Please design the shaft of a brake servo motor. Distances run rearward from the mounting face.

- −40 to 0: the customer's clamping hub, on a smooth 19 k6 end.
- 11.5 to 26.5: bearing 25 x 52 x 15, stopped at its rear face.
- 31.5 to 87.5: rotor parts with 24 mm bores.
- 90.5 to 100.5: brake hub, 22 mm bore. Rotor parts and hub have plain bores and go on from the rear.
- 106 to 124: fixed brake body, 23 mm bore.
- 123 to 135: bearing 17 x 40 x 12, stopped at its front face, with a DIN 471 ring behind.
- 137.5: mouth of a 1:3 taper for the encoder, 8 mm across and 6 mm long. An M3 screw reaching to 123.3 draws it in.

Loads are 1,050 N radial at −20, 210 N thrust and 10 Nm. It turns at up to 5,000 rpm. We need 20,000 a year.

Everything behind the front bearing goes on from the rear, so the diameters fall that way: a 31 mm collar, then 24, 22, 21.2 and 17 mm. The collar is 5 mm wide. One face stops the front bearing and the other stops the rotor parts. The 21.2 mm length clears the fixed brake body by 0.9 mm all round.

The weakest section is the relief behind the shaft end, 18.6 mm across. There 1,050 N × 20 mm gives about 33 MPa, so plain C45 is enough. It is turned from bar, and the seats are ground between centres. The rear centre sits in the taper's mouth, so the taper is ground afterwards, with the shaft running on its two bearing seats to keep it true to them. A plain front face would give the other centre nothing to bear in, so it has a 60° centre hole, 5.3 mm across with a 2.5 mm pilot and 5.5 mm deep in all. Each ground shoulder has a relief 1.1 mm wide and 0.2 mm deep for the wheel.

Rotor and hub seats are 0.04 mm oversize. At the hub that grips with over 40 Nm, so no key is needed. The ring groove is 16.2 mm across, and 9 mm of M3 thread lies behind the taper.

The model, in FreeCAD:

```python
"""Shaft."""

import FreeCAD as App
import Part
from FreeCAD import Vector

END_D, END_L = 19, 40
SHIELD_Z = 117
SHAFT_TAP = 9
PITCH = {2: 0.4, 3: 0.5, 4: 0.7}
FRONT_BEARING, REAR_BEARING = (25, 52, 15, 33.6, 34.2), (17, 40, 12, 24.4, 24.9)  # 6205 and 6203, with seals and greased for life
K5 = 0.006
WAVE_Z = 9.5
WAVE_T = 2
FRONT_Z = WAVE_Z + WAVE_T
SHOULDER_Z = FRONT_Z + FRONT_BEARING[2]
WALL_AT = 7
RING_PROUD = 1
WALL_Z = SHIELD_Z + WALL_AT
REAR_Z = WALL_Z - RING_PROUD
RING_Z, RING_D, RING_GROOVE = REAR_Z + REAR_BEARING[2], 16.2, 1.1  # DIN 471
CORE_Z = 36.5
ROTOR_BORE = 24
PRESS = 0.04
BALANCE_T = 5
ROTOR_Z = CORE_Z - BALANCE_T
BRAKE_L = 18
BRAKE_GAP = 0.2
ARMATURE_T = 4.8
HUB_BORE = 22
HUB_L = 10
BRAKE_Z = WALL_Z - BRAKE_L
ARMATURE_Z = BRAKE_Z - BRAKE_GAP - ARMATURE_T
SPLINE_Z = ARMATURE_Z - 0.5 - HUB_L
SHAFT_END, TAPER_D, TAPER_L = 137.5, 8, 6  # taper 1:3
CENTRE_D, PILOT_D, CENTRE_L = 5.3, 2.5, 5.5  # centre hole in the front face, for grinding
CONE_L = (CENTRE_D - PILOT_D) / 2 * 3 ** 0.5  # 60 degrees
SHAFT_STEPS = [(END_D + K5, -END_L, 0, True), (FRONT_BEARING[0] + K5, 0, SHOULDER_Z, True),
               (31, SHOULDER_Z, ROTOR_Z, False), (ROTOR_BORE + PRESS, ROTOR_Z, SPLINE_Z, True),
               (HUB_BORE + PRESS, SPLINE_Z, ARMATURE_Z, True),
               (21.2, ARMATURE_Z, REAR_Z, False), (REAR_BEARING[0] + K5, REAR_Z, SHAFT_END, True)]
RELIEF_W, RELIEF_DEPTH, END_CHAMFER, STEP_CHAMFER = 1.1, 0.2, 0.7, 0.2
RELIEFS = [(d, z1 - RELIEF_W if z1 <= SHOULDER_Z else z0) for d, z0, z1, ground in SHAFT_STEPS if ground]


def turned(section):
    points = [Vector(d / 2, 0, z) for d, z in section]
    face = Part.Face(Part.makePolygon(points + points[:1]))
    return face.revolve(Vector(0, 0, 0), Vector(0, 0, 1), 360)


def tube(bore, outside, z0, z1):
    return turned([(bore, z0), (outside, z0), (outside, z1), (bore, z1)])


def tapped(z, d, depth):
    thread = Part.makeCylinder(d / 2, depth, Vector(0, 0, z - depth))
    drill_l = depth + 3 * PITCH[d]
    drill = Part.makeCylinder((d - PITCH[d]) / 2, drill_l, Vector(0, 0, z - drill_l))
    return thread.fuse(drill)


def shaft_section():
    """The outside from the front end to the rear, each step chamfered."""
    section = []
    for d, z0, z1, _ in SHAFT_STEPS:
        c = END_CHAMFER if z0 == -END_L or z1 == SHAFT_END else STEP_CHAMFER
        section += [(d - 2 * c, z0), (d, z0 + c)] if z0 <= SHOULDER_Z else [(d, z0)]
        section += [(d, z1 - c), (d - 2 * c, z1)] if z1 >= ROTOR_Z else [(d, z1)]
    return section


TAP_Z = SHAFT_END - TAPER_L - 1
shaft = turned([(0, CENTRE_L - END_L), (PILOT_D, CENTRE_L - END_L), (PILOT_D, CONE_L - END_L), (CENTRE_D, -END_L),
                *shaft_section(), (TAPER_D, SHAFT_END), (TAPER_D - TAPER_L / 3, SHAFT_END - TAPER_L),
                (TAPER_D - TAPER_L / 3, TAP_Z), (0, TAP_Z)])
for d, z in RELIEFS:
    shaft = shaft.cut(tube(d - 2 * RELIEF_DEPTH, d + 1, z, z + RELIEF_W))
shaft = shaft.cut(tube(RING_D, RING_D + 2, RING_Z, RING_Z + RING_GROOVE))
shaft = shaft.cut(tapped(TAP_Z, 3, SHAFT_TAP))

result = shaft.removeSplitter()
Part.show(result)
```
